- Axle for a swinging arm in a ventilator that squeezes a breathing bag.
- The arm runs on two acetal bushes with 8.00 mm bores and swings about 25° at each breath, 10 to 30 times a minute.
- Two acrylic plates, each 4 mm thick with inner faces 11 mm apart, carry it in 8.2 mm holes.
- An M5 bolt with a nut and two 10 mm washers passes through the middle and is tightened to 2 N m. Acrylic must not be squeezed by it, or it cracks in time.
- Radial load: about 430 N at the worse of the two pivots.
- A dealer must be able to draw it out endways to free the arm.
- Two in each machine, so 200 a year.

The bolt must clamp something harder than acrylic, so the axle is a tube that takes the clamping itself. It is 19.3 mm long, and the plates measure 19 mm over their outer faces. It stands 0.15 mm proud at each end, and the washers land on steel. At 2 N m the bolt pulls about 2 kN, or 100 MPa on the tube's ends.

Outside it is 7.92 mm, which gives 0.08 mm of running play in the bushes and lets it slide out through the plates. The bore is 5.2 mm for the bolt.

Taking 430 N in the middle of a 15 mm span, bending is 430 x 15 / 4 / 40 mm³ = 40 MPa, which is low for stainless steel.

Grade 303 turns freely and does not rust when the machine is wiped. Both ends have a 0.3 mm chamfer, so they enter the bushes without scraping them.

The model, in build123d:

```python
"""Pivot sleeve. It stands through both cross plates, so that the bolt clamps steel and no acrylic, and slides out to free the arm."""

from build123d import *

SHEET = 4  # set to the sheet as measured: the sleeve's length follows
PLAY = 0.15  # how far the sleeve stands proud of each plate
CROSS_X = 5.5  # inner face of a cross plate
BUSH_BORE = 8
SLEEVE_FIT = 0.08
SLEEVE_BORE = 5.2
EDGE_BREAK = 0.3
SLEEVE_END = CROSS_X + SHEET + PLAY

with BuildPart() as part:
    Cylinder((BUSH_BORE - SLEEVE_FIT) / 2, 2 * SLEEVE_END)
    chamfer(part.edges().filter_by(GeomType.CIRCLE), EDGE_BREAK)
    Hole(SLEEVE_BORE / 2)

result = part.part
```
